Two round grill leaves, each with a handle of two 3.5 mm wire legs, have to be clamped on food of varying thickness. This part slides along the handles and does the clamping. It must stay on the upper handle when the basket is open.

In both handles the legs are 28 mm apart, centre to centre, one pair above the other. Beside the disc the welded stack measures 11.2 to 11.6 mm over its outer faces, and the lower handle springs outward to fill what is left. About 130 mm further out the upper legs get a soft skin that makes them 5 mm thick and 35 mm wide overall. The part must ride onto that, then stop at a guard 44 mm wide.

It goes on over the upper legs' open ends before they are welded. The clamping pull is up to 26 N. A gloved hand moves it, near the fire. 100,000 a year, and no more than 25 mm high.

An oblong wire link clamps at any point of its travel, so it suits every thickness of food. Its opening is 39 × 12.3 mm. The height clears the thickest stack by 0.7 mm, which the lower handle's spring takes up. The length passes the 35 mm of covered legs and stops at the 44 mm guard.

The ends are half circles that begin just inside the legs' centre lines, so they bear on the legs and centre them.

The wire's two ends meet in the middle of the upper bar with a 1 mm gap. No leg touches the bar there, and no leg fits through.

I use 2.5 mm hard-drawn C9D wire. Half the pull, 13 N, acts 6.75 mm from the middle of the end bend: 13 × 6.75 / 1.53 mm³ = 57 MPa. Outside it measures 44 × 17.3 mm.

It is formed round a mandrel, tumbled, threaded on the handle and chromed along with the upper leaf.

CAD program (FreeCAD, mm):

```python
"""Lock ring."""

import FreeCAD as App
import Part
from FreeCAD import Vector

DEBURR = 0.2  # chamfer on cut wire ends
LOCK_WIRE = 2.5
LOCK_LENGTH = 44
LOCK_OPENING = 12.3  # more than the welded stack of 11.2 to 11.6: the lower handle's spring takes up the rest
LOCK_GAP = 1
LOCK_R = (LOCK_OPENING + LOCK_WIRE) / 2


def lock_ring_path():
    """An oblong link, its ends facing each other in the middle of the upper bar."""
    half = (LOCK_LENGTH - LOCK_WIRE) / 2 - LOCK_R
    start = Vector(0, LOCK_GAP / 2, LOCK_R)
    top_right = Vector(0, half, LOCK_R)
    bottom_right = Vector(0, half, -LOCK_R)
    bottom_left = Vector(0, -half, -LOCK_R)
    top_left = Vector(0, -half, LOCK_R)
    end = Vector(0, -LOCK_GAP / 2, LOCK_R)
    return Part.Wire([
        Part.LineSegment(start, top_right).toShape(),
        Part.Arc(top_right, Vector(0, half + LOCK_R, 0), bottom_right).toShape(),
        Part.LineSegment(bottom_right, bottom_left).toShape(),
        Part.Arc(bottom_left, Vector(0, -half - LOCK_R, 0), top_left).toShape(),
        Part.LineSegment(top_left, end).toShape(),
    ])


profile = Part.Wire(
    Part.Circle(Vector(0, LOCK_GAP / 2, LOCK_R), Vector(0, 1, 0), LOCK_WIRE / 2).toShape()
)
ring = lock_ring_path().makePipeShell([profile], True, False)
end_edges = [
    edge
    for face in ring.Faces
    if isinstance(face.Surface, Part.Plane)
    for edge in face.Edges
]
result = ring.makeChamfer(DEBURR, end_edges)
Part.show(result)
```
